- Forearm and hand of a small teaching robot's left arm. It should read as a hand, with fingers and a thumb, and has no moving parts.
- Datum: middle of the elbow axis, arm hanging; x away from the body, y back, z up, in mm.
- It holds the elbow servo: case x ±10, y ±20, z 10 to −30, with M2 threads in both y faces at z −20, x ±7 and z −27, x 0. The servo comes in from above.
- Discs of 20 diameter turn on the servo at y ±21 to ±25. The upper arm's cheeks lie outside y ±24.2 round the elbow, which bends 105° each way.
- Load: 0.25 kg hung on the finger tips, about 75 below the elbow, with the forearm level.
- Knocks when the robot falls; indoors.
- 200 a year.

A load that only hangs needs a hook, not a grip. The hand is therefore one PETG piece: two 3.8 mm cheeks on the servo, a 5.6 mm back plate, and a tip that turns 9 mm past the middle toward the body.

The cheeks stay within y ±24, inside the upper arm's, and start with a notch of 18 mm radius, well clear of the turning discs.

Three slots divide the plate into four fingers. They leave 23.7 mm of width, so the hung load gives 0.25 × 9.81 × 38.5 = 94 N mm on 124 mm³, under 1 MPa. The thickness is there for falls. For the same reason ribs on the two middle fingers sweep up into the palm, and the thumb has a blended root. The thumb sits on the front edge.

It prints lying on the back of the hand, so that the layers run along fingers and cheeks. The thumb then juts out 17 mm above the front finger and needs support.

The model, in CadQuery:

```python
"""Left hand. Cheeks on the elbow servo, a slotted back, a hooked tip, and a thumb on the front edge."""

import math
import cadquery as cq

SERVO_W = 20
SERVO_H = 40
SERVO_TAIL = 30
CASE_HOLES = [(20, -7), (20, 7), (27, 0)]
M2_CLEAR = 2.4
M2_SINK = 4.4
FIT = 0.2
EDGE = 0.8
LEAD_IN = 0.7
BAY, BAY_OUT = SERVO_H / 2 + FIT, 24  # cheeks on a servo's case
CHEEK_R = 15
HAND_START, HAND_NOTCH_R, PALM_START, HAND_L, HAND_BACK, HAND_HEEL = 16, 18, 35, 79, 5.6, 73
HOOK_T, HOOK_REACH, HOOK_CHAMFER, THUMB_L, THUMB_T, THUMB_TIP, THUMB_BLEND = 5.5, 9, 5, 52, 5.6, 4.2, 3
SLOT_END, SLOT_W, SLOT_Y, SLIT_W, RIB_W, RIB_H = 67.5, 10.4, 11.5, 3.5, 3, 3.6


def sunk_hole():
    """Countersunk M2 clearance hole through one cheek."""
    return (
        cq.Workplane("XZ")
        .polyline([(0, 2), (0, -4.6), (M2_CLEAR / 2, -4.6), (M2_CLEAR / 2, (M2_CLEAR - M2_SINK) / 2), (M2_SINK / 2, 0), (M2_SINK / 2, 2)])
        .close()
        .revolve(360, (0, 0), (0, 1))
        .val()
    )


SUNK_HOLE = sunk_hole()


def corners(body, *points):
    """The edges along Y that pass through these points (x, z)."""
    return body.edges("|Y").filter(lambda e: any(math.dist((e.Center().x, e.Center().z), p) < 0.01 for p in points))


def bay_mouth(start):
    """The lead-in of a bay whose cheeks begin so far from the servo's axis, toward its tail."""
    flare = 2 * LEAD_IN
    return (
        cq.Workplane("XY", origin=(0, 0, flare - start))
        .rect(2 * (CHEEK_R + flare), 2 * (BAY + flare))
        .workplane(offset=-2 * flare)
        .rect(2 * CHEEK_R, 2 * BAY)
        .loft(ruled=True)
    )


half, palm = SERVO_W / 2, SERVO_W / 2 - HAND_BACK
tip = HAND_L - HOOK_T

hand = (
    cq.Workplane("XZ", origin=(0, BAY_OUT, 0))
    .polyline([(-half, -HAND_START), (-half, -PALM_START), (palm, -PALM_START), (palm, -tip), (-HOOK_REACH, -tip),
               (-HOOK_REACH, -HAND_L), (half - HOOK_CHAMFER, -HAND_L), (half, -HAND_HEEL), (half, -HAND_START)])
    .close()
    .extrude(2 * BAY_OUT)
)
hand = corners(hand, (palm, -tip)).fillet(5)
hand = corners(hand, (palm, -PALM_START)).fillet(3)
hand = corners(hand, (-HOOK_REACH, -tip), (-HOOK_REACH, -HAND_L), (half - HOOK_CHAMFER, -HAND_L), (half, -HAND_HEEL)).fillet(2)
hand = corners(hand, (half, -HAND_START), (-half, -HAND_START)).fillet(1.2)
hand = hand.faces("|Y").edges().fillet(EDGE)
hand = hand.cut(cq.Workplane("XZ").circle(HAND_NOTCH_R).extrude(BAY_OUT, both=True))

thumb = (
    cq.Workplane("XZ", origin=(0, THUMB_T - BAY_OUT, 0))
    .polyline([(-half, -SERVO_TAIL - 1), (-half, -THUMB_L), (THUMB_TIP - half, -THUMB_L), (THUMB_T - half, -PALM_START),
               (0, -PALM_START), (0, -SERVO_TAIL - 1)])
    .close()
    .extrude(THUMB_T)
)
thumb = corners(thumb, (-half, -THUMB_L), (THUMB_TIP - half, -THUMB_L)).fillet(THUMB_TIP * 0.45)
thumb = corners(thumb, (THUMB_T - half, -PALM_START)).fillet(1.5)
thumb = thumb.edges("%CIRCLE").fillet(EDGE)
hand = hand.union(thumb)

# blend at the thumb's root
blend_y, blend_z = THUMB_T - BAY_OUT + THUMB_BLEND, -PALM_START - THUMB_BLEND
blend_mid = THUMB_BLEND * math.sqrt(0.5)
blend = (
    cq.Workplane("YZ", origin=(EDGE - half, blend_y, blend_z))
    .moveTo(-THUMB_BLEND - 1, 0)
    .lineTo(-THUMB_BLEND, 0)
    .threePointArc((-blend_mid, blend_mid), (0, THUMB_BLEND))
    .lineTo(0, THUMB_BLEND + 1)
    .lineTo(-THUMB_BLEND - 1, THUMB_BLEND + 1)
    .close()
    .extrude(THUMB_T - 2 * EDGE)
)
hand = hand.union(blend)

# ribs of the two middle fingers, which sweep up into the palm
rib_x, rib_z = palm - 2 * RIB_H, -PALM_START - RIB_H
rib_mid = RIB_H * math.sqrt(0.5)
ribs = (
    cq.Workplane("XZ", origin=(0, SLIT_W / 2 + RIB_W, 0))
    .moveTo(half - 1, 1 - PALM_START)
    .lineTo(rib_x, 1 - PALM_START)
    .lineTo(rib_x, -PALM_START)
    .threePointArc((rib_x + rib_mid, rib_z + rib_mid), (palm - RIB_H, rib_z))
    .lineTo(palm - RIB_H, -tip - 1)
    .lineTo(palm, -tip - 1)
    .lineTo(half - 1, -SLOT_END)
    .close()
    .extrude(SLIT_W + 2 * RIB_W)
)
hand = hand.union(ribs)

slot_z = -(PALM_START + SLOT_END) / 2
slit = (
    cq.Workplane("YZ", origin=(-half - 1, 0, slot_z))
    .slot2D(SLOT_END - PALM_START, SLIT_W, 90)
    .extrude(2 * (half + 1))
)
slots = (
    cq.Workplane("XY", origin=(0, 0, slot_z))
    .pushPoints([(0, -SLOT_Y), (0, SLOT_Y)])
    .box(2 * (half + 1), SLOT_W, SLOT_END - PALM_START - 0.4)
    .edges("|X")
    .fillet(3.5)
)
bay = cq.Workplane("XY").box(2 * (half + 1), 2 * BAY, 2 * (SERVO_TAIL + FIT)).edges("|X").fillet(0.5)
hand = hand.cut(slit).cut(slots).cut(bay)
hand = hand.newObject([e for w in hand.faces(">X").val().innerWires() for e in w.Edges()]).fillet(EDGE)

hand = hand.cut(bay_mouth(HAND_START))
for s in (1, -1):
    cheek = cq.Plane(origin=(0, s * BAY_OUT, 0), xDir=(0, 0, -1), normal=(0, s, 0))
    screws = cq.Workplane(cheek).pushPoints(CASE_HOLES).eachpoint(lambda loc: SUNK_HOLE.moved(loc), useLocalCoordinates=True)
    hand = hand.cut(screws)

result = hand
```
